A steel lid 1.5 mm thick and 580 mm wide carries a camera on a platform and needs a stiffener along each side, 40 a year in all. Seals and their seats leave room under the lid from 307 to 621 mm behind the machine's front, and a fixed bracket below leaves 37 mm under the sheet. On one side the stiffener also takes a gas spring of 150 N, whose pin is held by an M5 screw 336.6 mm behind the front and 20 mm below the sheet, with the spring's line 13.5 mm outboard of the stiffener's outer face. A link on the same pin stops the lid when it is 110 degrees open, and pulls on the stiffener there. The space is damp.

An angle gives depth for bending and a flat foot for spot welds. It is laser cut from 2.5 mm S235, folded once and coated together with the lid.

The rib is 296 long, inside the room between the seals. Its web is 32 deep, which leaves about 5 mm above the bracket when the lid is shut. The foot is 24 wide. The lower corners are rounded to 8 mm, since hands reach in here when the lid is open.

The spring's pin needs a 5.5 mm hole 20 below the top. I put one near each end, 119.4 from the middle. The web must face outward on both sides of the lid, so the rib is turned round for the other side and still has a hole at its front end. One piece therefore serves left and right.

The part in CadQuery (millimetres):

```python
"""Lid rib. Stiffens the lid and takes the gas spring; its top lies on z = 0, its web's outer face on x = 0, and y = 0 is its middle, 456 mm behind the machine's front"""

import math
import cadquery as cq

SIDES = (1, -1)  # toward the rib's two ends
COVER_T = 1.5
SIDE_T = 2.5
CLEAR = {3: 3.4, 4: 4.5, 5: 5.5, 6: 6.6, 8: 9, 10: 11, 12: 13.5}  # clearance holes, ISO 273 medium
DECK_Z = 456
HINGE_Y = 275
HOOD_ANGLE = 20
KNUCKLE = 5
LID_PIN = (HINGE_Y - KNUCKLE / 2 * math.tan(math.radians(HOOD_ANGLE / 2)), DECK_Z + KNUCKLE / 2)
LID_RIB_Y, LID_RIB_L, LID_RIB_H, LID_RIB_W = 308, 296, 32, 24
STAY_LID = (LID_PIN[0] + 62, LID_PIN[1] - 24)

section = [
    (0, -LID_RIB_H),
    (0, 0),
    (-LID_RIB_W, 0),
    (-LID_RIB_W, -SIDE_T),
    (-SIDE_T, -SIDE_T),
    (-SIDE_T, -LID_RIB_H),
]

rib = (
    cq.Workplane("XZ")
    .polyline(section)
    .close()
    .extrude(LID_RIB_L / 2, both=True)
    .edges(cq.selectors.NearestToPointSelector((0, 0, 0)))
    .fillet(2 * SIDE_T)
    .edges(cq.selectors.NearestToPointSelector((-SIDE_T, 0, -SIDE_T)))
    .fillet(SIDE_T)
    .edges("|X and <Z")
    .fillet(8)
)

holes = (
    cq.Workplane("YZ")
    .pushPoints([(s * (LID_RIB_Y + LID_RIB_L / 2 - STAY_LID[0]), STAY_LID[1] - DECK_Z + COVER_T) for s in SIDES])
    .circle(CLEAR[5] / 2)
    .extrude(-SIDE_T)
)

result = rib.cut(holes)
```
